- Housing of a 42 mm DC motor, and the path by which its magnets' flux returns.
- Datum: front end z = 0; angles from the lead exit.
- Outside 42 mm. Shield shoulders bear on both ends, 74 mm apart; their spigots, 37.96 mm across, enter 3 mm in front and 4.5 mm at the rear. Two long screws clamp them.
- Magnets: two 135° arcs, outer radius 17.95, at z = 9 to 54, glued in. Each pole gives 0.41 mWb, half to each side.
- Magnet holder: 37.8 mm across, z = 3.3 to 9, with a 3.85 mm round key at radius 18, 0°.
- Brush plate: 37.6 mm across, z = 67.5 to 69.5, its 6.8 mm nose reaching out through the wall at 0°. Behind the nose sits a rubber lead grommet, 7.9 mm wide when free, to be squeezed by 0.9 mm.
- Indoor air, bare to view.
- 20,000 a year.

Flux sets the wall. Half a pole, 0.205 mWb, through 3 mm by 45 mm is 1.5 T, which mild steel carries well. With 2 mm it would be 2.3 T, past saturation. Drawn S235 tube, 42 × 3.5 mm, already has the outside diameter; it is bored, cut for its neighbours and zinc plated against rust.

The bore is 36 mm behind the magnets. Elsewhere no flux needs the metal, so both ends are opened to 38 mm for the shields, the holder and the brush plate. A 1 mm cone between the two bores leads the magnets in without chipping them.

At the rear a notch 7 mm wide and 6.7 mm deep takes the plate's nose and squeezes the grommet. In line with it at the front runs a round groove, cut 4 mm across on radius 18 and 9 mm long. It takes the key, so magnets and brushes are clocked by the same piece. The groove leaves 1 mm of wall.

CAD program (build123d, mm):

```python
"""Motor tube. Housing and magnetic return: thick behind the magnets, which enter over a cone, and bored wider at both ends for shields, holder and brush gear."""

from build123d import *

BODY_D = 42
FLANGE_L, RING_L, ADAPTER_L = 12, 29.5, 6.5
SHIELD_L, TUBE_L = 5, 74
SEAM = 0.2
LEAD_IN = 0.4
RING_X = FLANGE_L
ADAPTER_X = RING_X + RING_L
MOTOR_X = ADAPTER_X + ADAPTER_L
TUBE_X = MOTOR_X + SHIELD_L
REAR_SPIGOT_L = 4.5
TUBE_BORE = 38
MAGNET_SEAT_D, SEAT_LEAD_L = 36, 1
MAGNET_L = 45
KEY_R = 18
KEY_D = 4
STACK_X = 64.5
LAMINATIONS = 80
LAMINATION_T = 0.5
STACK_L = LAMINATIONS * LAMINATION_T
MAGNET_X = STACK_X + (STACK_L - MAGNET_L) / 2
SEAT_FROM, SEAT_TO = MAGNET_X - TUBE_X, MAGNET_X + MAGNET_L - TUBE_X
PLATE_T = 2
NOTCH_W = 7
NOTCH_L = REAR_SPIGOT_L + PLATE_T + 0.2
BASE = (Align.CENTER, Align.CENTER, Align.MIN)
OUTWARD = (Align.MIN, Align.CENTER)


def outline(plane, *corners):
    """A closed sketch on the plane: corners as (u, v) or (u, v, fillet radius)."""
    with BuildSketch(plane) as sketch:
        with BuildLine():
            Polyline([c[:2] for c in corners], close=True)
        make_face()
        for u, v, radius in (c for c in corners if len(c) == 3):
            fillet(sketch.vertices().sort_by_distance((u, v))[0], radius)
    return sketch.sketch


def section(*corners):
    """Half section to revolve about z: corners as (diameter, z) or (diameter, z, fillet radius)."""
    return outline(Plane.XZ, *[(d / 2, *rest) for d, *rest in corners])


def rims(builder, *circles):
    """The circular edges about z at each (diameter, z)."""
    return [e for e in builder.edges().filter_by(GeomType.CIRCLE) for d, z in circles
            if abs(2 * e.radius - d) < 1e-3 and (e.arc_center - Vector(0, 0, z)).length < 1e-3]


with BuildPart() as tube:
    Cylinder(BODY_D / 2, TUBE_L, align=BASE)
    revolve(section((0, 0), (TUBE_BORE, 0), (TUBE_BORE, SEAT_FROM), (MAGNET_SEAT_D, SEAT_FROM + SEAT_LEAD_L), (MAGNET_SEAT_D, SEAT_TO),
                    (TUBE_BORE, SEAT_TO + SEAT_LEAD_L), (TUBE_BORE, TUBE_L), (0, TUBE_L)), Axis.Z, mode=Mode.SUBTRACT)
    chamfer(rims(tube, (BODY_D, 0), (BODY_D, TUBE_L)), SEAM)
    chamfer(rims(tube, (TUBE_BORE, 0), (TUBE_BORE, TUBE_L)), LEAD_IN)
    with BuildSketch(Plane.XY.offset(TUBE_L)):
        Rectangle(BODY_D, NOTCH_W, align=OUTWARD)
    extrude(amount=-NOTCH_L, mode=Mode.SUBTRACT)
    with Locations((KEY_R, 0)):
        Cylinder(KEY_D / 2, SEAT_FROM, align=BASE, mode=Mode.SUBTRACT)

result = tube.part
```
